- Stiffens one long side of a 3 mm plastic battery lid, and gives a magnet something to pull on.
- Datum: y along the lid from the machine's middle; the lid's flat underside is z 0.
- The lid has three M3 clearance holes in line, at y −83, 37 and 157.
- A pot magnet, 16 mm across, stands on the centre line at y 251 with its face at z −5. It pulls with 40 N and must meet steel when the lid is shut.
- On one side of the lid a sensor tag, 14 × 30 mm, hangs underneath on M3 screws at y 58 and 78. The same piece should serve both sides.
- It hangs in a gutter 22 mm wide that runs from y −274 to y 292.
- Damp at times. 800 a year.

A magnet needs steel and the lid needs stiffness, so a flat steel bar does both jobs. It is 5 mm thick, which exactly fills the height between the lid and the magnet's face. At 14 mm wide it leaves 4 mm on each side of the gutter and covers nearly all of the magnet.

The bar runs from y −98 to y 260, past the magnet's edge. The magnet pulls 94 mm beyond the last screw. Taken alone, without help from the lid, the bar sees 40 × 94 / 46 = 82 MPa at that screw's hole, which S235 takes easily, and its end bends by about 0.8 mm.

All five holes are tapped M3, so no nuts hang in the gutter. Both bars get the tag's two holes, which makes one piece fit either side. It is laser-cut, tapped and zinc-plated against the damp.

CAD program (CadQuery, mm):

```python
"""Lid stiffener. Its front end is the keeper of a magnetic catch; the right one carries the lid switch's actuator."""

import cadquery as cq

STIFFENER_SCREWS_Y = (-83, 37, 157)
STIFFENER_T = 5
CATCH_Y = 251
CATCH_D = 16
LID_SWITCH_Y = 68
ACTUATOR_SCREWS = [(0, -10), (0, 10)]


def moved(points, y):
    return [(u, v + y) for u, v in points]


y0, y1 = STIFFENER_SCREWS_Y[0] - 15, CATCH_Y + CATCH_D / 2 + 1

bar = (
    cq.Workplane("XY", origin=(0, y0, -STIFFENER_T))
    .box(14, y1 - y0, STIFFENER_T, centered=(True, False, False))
    .edges("|Z")
    .fillet(3)
)

# Plain holes; one at a thread's major diameter is tapped.
bar = (
    bar.faces(">Z")
    .workplane(origin=(0, 0, 0))
    .pushPoints([(0, y) for y in STIFFENER_SCREWS_Y] + moved(ACTUATOR_SCREWS, LID_SWITCH_Y))
    .hole(3)
)

result = bar
```
